We need the piece that joins an outer-rotor motor's ring to its gear shaft, inside a hip actuator. Heights z are along the axis from the actuator's inner face.
- Rotor ring: bore 64.8, outside 67, end face at z = 28.9.
- Shaft: nine involute teeth (module 0.5, 20 degrees, profile shift 0.45, root circle 3.7, 0.90 thick at the pitch circle) ground to 5.5 across the tips, z = 26.6 to 32.2.
- Bearing 8 x 16 x 5 on this piece, z = 26.6 to 31.6.
- Encoder magnet 6 x 2.5, foot at z = 32.5, in a 10 mm hole of the deck, whose underside is at z = 34.5.
- Below: winding up to z = 28.9 inside radius 29.5; a plate up to z = 31.6 inside radius 18.2.
- Above: a cable guard at z = 31.7 beyond radius 22.4.
- Three M2 screws, heads 3.8 across, on radius 14.8, are driven into the plate with this piece in place: at -80, 40 and 160 degrees from a shaft tooth.
Peak torque 2.4 N m, about 970 rpm. 6,000 a year.

Everything here is a matter of height. Over the plate the web must lie above z = 31.6, but farther out it must pass between winding and cable guard, a gap of 2.8 mm. So it is a stepped disc 1.4 mm thick: 32.1 to 33.5 in the middle, then down a short cone to about 29.6 to 31.0.

That thin dish is cheap as an aluminium die casting at 6,000 a year. Two fits are then machined: the 8 mm bearing journal and the 64.75 mm spigot, which is bonded into the ring. At 2.4 N m the bond carries 74 N on about 350 mm², some 0.2 MPa. Both seats keep a cast lead-in.

The centre is broached to the shaft's tooth form, so the press fit centres on the ground tips while the flanks drive. But the wall between tips and journal is only 1.3 mm, and the 0.02 mm press swells the journal by about 0.01 mm, when it should be just 0.005 mm over its bearing. Finished before the press, it would end near 8.015 mm, and the bearing might lose its play. So the shaft is pressed in while the journal still has its cast stock, at least 0.25 mm a side, and only then is the journal turned to 8.005 mm. Ring and magnet are bonded on after that. The model shows the journal at this finished size. A boss 8.6 mm across holds the magnet and just enters the deck's hole. Three 4.5 mm holes let the screws and their driver through.

CAD program (build123d, mm):

```python
"""Rotor hub."""

import functools
import math
from build123d import *

PRESS, BALL_PRESS = 0.02, 0.01  # the toothed bore is the first under the shaft's ground tips; the journal (k5) is half the second over its bearing's bore
LEAD_IN = 0.3  # at the mouth of a seat
ON_FLOOR = (Align.CENTER, Align.CENTER, Align.MIN)
CAP_TOP = 44.5
ROTOR_BEARING = (8, 16, 5)
MODULE = 0.5
SUN_TEETH = 9
SUN_SHIFT = 0.45
BACKLASH = 0.04
SUN_RELIEF = 0.013  # the sun's teeth grow thinner toward the hub by this much, on a parabola, as it winds up under load
POST_R = 14.8
PLATE_Z = 26.1
PLATE_T = 5.5
PLATE_LIP = 0.5
PLANETS = (90, 210, 330)
POSTS = (30, 150, 270)
SUN_SPLINE = 5.5
STATOR_D = 61
STATOR_Z = 12.3
STACK = 14
END_TURN = 2.6
AIR_GAP = 0.4
MAGNET_T = 1.5
ROTOR_D = 67
ROTOR_TOP = 28.9
ROTOR_SEAT = STATOR_D + 2 * (AIR_GAP + MAGNET_T)
SENSE_Z = 32.5
SENSE_D = 6
SENSE_H = 2.5


def polar(r, angle, centre=(0, 0)):
    return (centre[0] + r * math.cos(math.radians(angle)), centre[1] + r * math.sin(math.radians(angle)))


def profile(points, radii=None, plane=Plane.XY):
    """A closed outline, with a radius at each corner."""
    with BuildSketch(plane) as sketch:
        with BuildLine():
            Polyline(*points, close=True)
        make_face()
        for point, r in zip(points, radii or ()):
            if r:
                fillet(sketch.vertices().sort_by_distance(point)[0], r)
    return sketch.sketch


def revolved(points, radii=None):
    """A section (radius, height) turned about z."""
    with BuildPart() as part:
        revolve(profile(points, radii, Plane.XZ), Axis.Z)
    return part.part


def tube(bore, outside, z0, z1):
    return revolved([(bore / 2, z0), (outside / 2, z0), (outside / 2, z1), (bore / 2, z1)])


GLUE_GAP = 0.05
ROTOR_JOURNAL = ROTOR_BEARING[0] + BALL_PRESS / 2  # turned to this size with the shaft already pressed in, since the press swells it
HUB_SPIGOT = ROTOR_SEAT - GLUE_GAP


def tooth_points(teeth, root, tip, shift=0.0, thinner=BACKLASH):
    """One 20 degree involute tooth about +x: the points of its leading flank from root to tip."""
    pitch, alpha = MODULE * teeth / 2, math.radians(20)
    base, involute = pitch * math.cos(alpha), lambda a: math.tan(a) - a
    half = (MODULE * (math.pi / 2 + 2 * shift * math.tan(alpha)) - thinner) / (2 * pitch) + involute(alpha)
    start = max(root, base)
    radii = [start + (tip - start) * k / 4 for k in range(5)]
    flank = [(r, math.degrees(half - involute(math.acos(min(base / r, 1))))) for r in radii]
    return ([(root, flank[0][1])] if root < base else []) + flank


def gear_outline(teeth, root, tip, shift=0.0, thinner=BACKLASH):
    flank = tooth_points(teeth, root, tip, shift, thinner)
    with BuildSketch() as outline:
        with BuildLine():
            for a in (k * 360 / teeth for k in range(teeth)):
                rise, fall = [polar(r, a - half) for r, half in flank], [polar(r, a + half) for r, half in flank[::-1]]
                for side in (rise, fall):
                    foot, curve = (side[:-4], side[-5:]) if side is rise else (side[4:], side[:5])
                    ThreePointArc(*curve[::2])
                    if len(foot) > 1:
                        Line(*foot)
                ThreePointArc(rise[-1], polar(tip, a), fall[0])
                ThreePointArc(fall[-1], polar(root, a + 180 / teeth), polar(root, a + 360 / teeth - flank[0][1]))
        make_face()
    return outline.sketch


SUN_ROOT = MODULE * (SUN_TEETH / 2 - 1.25 + SUN_SHIFT)
HUB_FOOT, HUB_SEAT = PLATE_Z + PLATE_LIP, ROTOR_TOP - 2
SPLINE = (SUN_TEETH, SUN_ROOT + 0.1, (SUN_SPLINE - PRESS) / 2, SUN_SHIFT, SUN_RELIEF)
PLATE_TOP = PLATE_Z + PLATE_T
SUN_TURN = PLANETS[0] + 180 / SUN_TEETH  # the sun and its hub stand so, in mesh
VENTS, VENT_D = [polar(POST_R, a - SUN_TURN) for a in POSTS], 4.5  # the plate's screws go in through them


@functools.cache
def rotor_hub_casting():
    """The dies part at the flange that lies on the rotor ring. Both seats keep a cast lead-in."""
    seat, spigot, web, low, thick, boss = ROTOR_SEAT / 2, ROTOR_BEARING[0] / 2, PLATE_TOP + 0.5, STATOR_Z + STACK + END_TURN + 0.7, 1.4, SENSE_Z + SENSE_H - 0.3
    with BuildPart() as hub:
        add(revolved([(0, HUB_FOOT), (spigot - LEAD_IN, HUB_FOOT), (spigot + 0.25, HUB_FOOT + 0.55), (spigot + 0.45, PLATE_TOP - 0.3), (5, PLATE_TOP - 0.3), (5.1, web), (18.9, web), (21.2, low),
                      (30.8, low - 0.1), (30.9, HUB_SEAT), (seat - LEAD_IN, HUB_SEAT), (seat + 0.25, HUB_SEAT + 0.55), (seat + 0.3, ROTOR_TOP), (ROTOR_D / 2, ROTOR_TOP), (ROTOR_D / 2 - 0.05, ROTOR_TOP + 1),
                      (ROTOR_D / 2 - 1, low + thick - 0.1), (21.9, low + thick), (19.6, web + thick), (4.4, web + thick), (4.3, boss), (SENSE_D / 2 + 0.15, boss), (SENSE_D / 2 + 0.05, SENSE_Z), (0, SENSE_Z)]))
    return hub.part


with BuildPart() as hub:
    add(rotor_hub_casting())
    add(tube(ROTOR_JOURNAL, 14, HUB_FOOT - 1, PLATE_TOP), mode=Mode.SUBTRACT)
    add(tube(HUB_SPIGOT, ROTOR_D + 2, HUB_SEAT - 1, ROTOR_TOP), mode=Mode.SUBTRACT)
    extrude(gear_outline(*SPLINE), SENSE_Z + 1, mode=Mode.SUBTRACT)
    with Locations(*VENTS):
        Cylinder(VENT_D / 2, CAP_TOP, align=ON_FLOOR, mode=Mode.SUBTRACT)

result = hub.part
```
